- What it does: fixed housing for the pivot of a rocking bogie under a tracked mower.
- It crosses a welded track beam, through two cheeks 5 mm thick whose outer faces are 90 mm apart.
- A flanged bush is pressed into each end: 25 mm outside diameter, 20 mm long. A 20 mm axle turns in them by 11.4° each way.
- Grease comes from one M6 nipple with 5.5 mm of thread, fitted from below, midway between the cheeks.
- Load: 1.8 kN across the axis, half the loaded machine on one bogie.
- Runs in mud and water.
- The two bush seats must line up after welding.
- Yearly need: 800.

Two separate bosses could drift apart in welding, so a single tube runs through both cheeks. It is 90 mm long and ends flush with their outer faces, where the bushes' flanges seat.

The outside diameter is 35 mm over a 25 mm bore. The 5 mm wall gives the M6 nipple nearly its whole thread. S235 is enough: each bush carries 0.9 kN on 20 × 20 mm, or 2.2 MPa.

The bushes fill 20 mm at each end and leave a 50 mm chamber between them. The nipple's hole enters this chamber at mid-length, so one nipple feeds both bushes. Round the axle the chamber holds about 9 cm³, and a stroke of a hand gun gives about 1 cm³: at first it is pumped until grease shows at both ends.

The piece is parted from thick tube on the lathe. After welding, any seam on the cheeks' outer faces is ground flush, as the bushes' 32 mm flanges leave only 1.5 mm of the tube's rim free. Then the bore is reamed from end to end and the M6 hole is tapped. Lead-ins of 0.5 mm start the bushes straight.

CAD program (CadQuery, mm):

```python
"""Bogie tube. Tapped M6 from below for a grease nipple, which feeds both bushes from the room between them.

The tube's axis is z, with one end at z = 0; +x points down in the machine.
"""

import cadquery as cq

LEAD_IN = 0.5
BEAM_W = 90
BOGIE_TUBE_D = 35
BOGIE_BUSH_D = 25


def sleeve(outside, bore, length):
    """A sleeve on z = 0 with lead-ins."""
    return (
        cq.Workplane("XY")
        .circle(outside / 2)
        .circle(bore / 2)
        .extrude(length)
        .faces("<Z or >Z")
        .edges()
        .chamfer(LEAD_IN)
    )


NIPPLE_SEAT = (BOGIE_TUBE_D / 2, 0, BEAM_W / 2)

nipple_hole = cq.Workplane("YZ", origin=NIPPLE_SEAT).circle(6 / 2).extrude(-BOGIE_TUBE_D / 2)

result = sleeve(BOGIE_TUBE_D, BOGIE_BUSH_D, BEAM_W).cut(nipple_hole)
```
